A hanging clamp is levelled by two chains, each hooked to an upright spreader plate at any chosen link, by hand. This part is the hook.

- The spreader's face is vertical and 50 mm high. The hook belongs 130 mm from the spreader's middle, and the chain should seat about 30 mm above the lower edge.
- Chain: 6 mm wire, links 23 mm wide, 32 mm pitch.
- 27 mm further out along the spreader, a bolt's end stands 28 mm proud of the same face. The chain must clear it.
- Pull: 320 N steady, 640 N when the load swings. Of the 640 N, 460 act downward, 360 away from the face and 260 outward along the spreader.
- The unused tail hangs free.

It is used outdoors; 400 are made a year.

A slotted plate holds any link without a moving part: one link drops edgewise into the slot, and the next lies across it and is caught. I laser-cut it from 6 mm S355 and weld it on edge to the spreader.

The slot is 8 mm wide for 6 mm wire and 24.5 mm deep, so a 23 mm link sits fully inside and doesn't jump out when the chain goes slack. Its centre is 41 mm from the spreader. Half a link is 11.5 mm, which leaves 1.5 mm to the bolt's end even if the chain ran parallel to the face, and it runs away from it.

The plate is 37 mm high at the weld. The downward pull bends it the stiff way, at 14 MPa. The outward pull bends it the thin way, at 260 N × 41 mm / 222 mm³ = 48 MPa. Together that is about 60 MPa. The free corners have a 12 mm radius, kinder to hands and hoses.

The part in build123d (millimetres):

```python
"""Tilt claw. Any link of the tilt chain drops edgewise into the slot, and the next is caught behind it.

The origin is the middle of the link in the slot, 30 mm above the spreader's lower edge.
X points to the spreader, whose face is at x = 41, Y points up, and Z runs along the spreader.
"""

from build123d import *

LOCK_SLOT_W = 8
CLAW_T = 6
CLAW_OUT = 41
CLAW_TIP = 18
CLAW_UP = 13
CLAW_DOWN = 24
CLAW_R = 12
LINK_W = 23

with BuildPart() as claw:
    with BuildSketch() as outline:
        Polygon((-CLAW_TIP, -CLAW_DOWN), (CLAW_OUT, -CLAW_DOWN), (CLAW_OUT, CLAW_UP), (-CLAW_TIP, CLAW_UP), align=None)
        fillet(outline.vertices().group_by(Axis.X)[0], CLAW_R)
        with Locations((0, CLAW_UP)):
            SlotOverall(2 * CLAW_UP + LINK_W, LOCK_SLOT_W, rotation=90, mode=Mode.SUBTRACT)
    extrude(amount=CLAW_T)

result = claw.part
```
